- The part seals the rear of a small vacuum cell and leads three live wires through it, insulated from each other.
- Datum: cell axis and the seal's front face.
- Bore: 11.5 mm, finely turned, entered from the rear over a 60° cone (30° to the axis).
- Wires: nickel, 1.59 mm, at 120° on a 4.8 mm circle, pressed through from end to end.
- Rigid discs of 11.35 mm, 4 mm apart, close both ends. Springs push them together with 1300 N and follow by some tenths of a millimetre.
- Helium leak below 1e-8 mbar l/s; no rubber, glue or solder; no trapped air.
- Pressure from vacuum to 2 bar absolute, 0 to 40 °C, up to 5 V.
- Quantity: 4,000 a year.

Without rubber, glue or solder, the seal must be a clean insulator soft enough to flow against metal. PTFE does that. Its creep is harmless here, because rigid discs enclose it and springs keep pressing: 1300 N on 98 mm² is 13 MPa.

The body is turned from rod, 4 long and 11.58 across, so it seals on the bore by 0.08 of squeeze before the springs add theirs. A 0.3 chamfer at the front leads it in. Three drilled holes of 1.55 grip the 1.59 wires in the same way.

All three holes go right through. No blind end can hold air, and the wires settle alike as the PTFE moves. Tightness remains to be tested; PTFE also lets some helium permeate. In pure helium at 1 bar this grows in time to some 1e-7 mbar l/s, about ten times the limit, so there the part misses it; in air, with 5 ppm of helium, it is negligible. A spray of a few seconds finds leaks before helium has come through the 4 mm. If the limit must also hold in lasting helium, a glass-to-metal feedthrough has to replace this part.

The part in OpenSCAD (millimetres):

```openscad
// Base. All three wires pass right through, so that they settle alike and shut in no air.

$fn = 96;

SEAT_D = 11.5;
BASE_L = 4;
BASE_LEAD = 0.3;
SQUEEZE = 0.08;
WIRE_HOLE = 1.55;
WIRE_CIRCLE_R = 2.4;
eps = 0.01;

module wire_places() {
    for (a = [90, 210, 330])
        rotate([0, 0, a])
            translate([WIRE_CIRCLE_R, 0, 0])
                children();
}

module base() {
    r = (SEAT_D + SQUEEZE) / 2;

    difference() {
        rotate_extrude()
            polygon([
                [0, 0],
                [r - BASE_LEAD, 0],
                [r, BASE_LEAD],
                [r, BASE_L],
                [0, BASE_L]
            ]);
        wire_places()
            translate([0, 0, -eps])
                cylinder(d = WIRE_HOLE, h = BASE_L + 2 * eps);
    }
}

base();
```
